A speared fish hangs on a 1.2 mm line, and this rod, low in the bow of an underwater vehicle, is where that line ends. It spans the 212 mm between two 3 mm side plates, held at each end on its axis by an M4 screw 12 mm long that comes in through the plate. The fish may pull 300 N forward at mid-span, and the noose must neither slide sideways nor be cut; the rod lives in salt water, and 500 are needed a year.

The pull bends the rod most at its middle, just where the line has to be kept in place: 300 × 212 / 4 = 15.9 N m. I take 16 mm aluminium 6061-T6 bar and turn a neck 12 mm across and 4 mm wide at mid-length. The neck sees 94 MPa. An 8 mm neck would see 316 MPa and yield.

The groove's 2 mm shoulders keep the noose central, and tumbling takes off the edges that would cut it. The bar is cut to 212 mm, so it also spaces the plates. Each end is tapped M4, 12 mm deep, and the screw uses 9 mm of that. The rod is anodised with its threads masked.

The part in build123d (millimetres):

```python
"""Line rod. The foremost member under the gun: from its neck the spear's line runs free ahead, aside and down."""

from build123d import *

BASE = (Align.CENTER, Align.CENTER, Align.MIN)
SIDES = (-1, 1)  # starboard, port
PITCH = {2.5: 0.45, 3: 0.5, 4: 0.7, 5: 0.8, 6: 1, 8: 1.25, 10: 1.5}
INNER = 106
ROD_THREAD = 12
LINE_ROD_D = 16
LINE_NECK = (12, 4)


def outline(corners, z=0):
    """A face through corners (x, y) or (x, y, radius)."""
    with BuildSketch() as sketch:
        Polygon(*[c[:2] for c in corners], align=None)
        for c in corners:
            if len(c) > 2 and c[2]:
                fillet(sketch.vertices().sort_by_distance((*c[:2], 0))[0], c[2])
    face = sketch.sketch.face()
    return Pos(0, 0, z) * (face if face.normal_at().Z > 0 else -face)


def turned(profile):
    """A round body about z from corners (r, z)."""
    with BuildPart() as body:
        revolve(Plane.XZ * outline(profile), axis=Axis.Z)
    return body.part


def drill_depth(d, depth):
    return depth + 3 * PITCH[d]


def tapped(d, depth, above=0.0):
    """A blind tapped hole down from z = 0, with its core hole and drill point."""
    core, deep = (d - PITCH[d]) / 2, drill_depth(d, depth)
    return turned([(0, above), (d / 2, above), (d / 2, -depth), (core, -depth), (core, -deep), (0, -deep - 0.6 * core)])


def facing(at, way, x_dir=None):
    """The place at a point whose z points along way."""
    return Location(Plane(at, x_dir=x_dir, z_dir=way))


def make_tapped_bar(d, length, thread, depth):
    with BuildPart() as bar:
        Cylinder(d / 2, length)
        with Locations(*[facing((0, 0, s * length / 2), (0, 0, s)) for s in SIDES]):
            add(tapped(thread, depth), mode=Mode.SUBTRACT)
    return bar.part


def make_ring(bore, d, high):
    with BuildPart() as ring:
        Cylinder(d / 2, high, align=BASE)
        if bore:
            Hole(bore / 2)
    return ring.part


with BuildPart() as rod:
    add(make_tapped_bar(LINE_ROD_D, 2 * INNER, 4, ROD_THREAD))
    with Locations((0, 0, -LINE_NECK[1] / 2)):
        add(make_ring(LINE_NECK[0], 2 * LINE_ROD_D, LINE_NECK[1]), mode=Mode.SUBTRACT)

result = rod.part
```
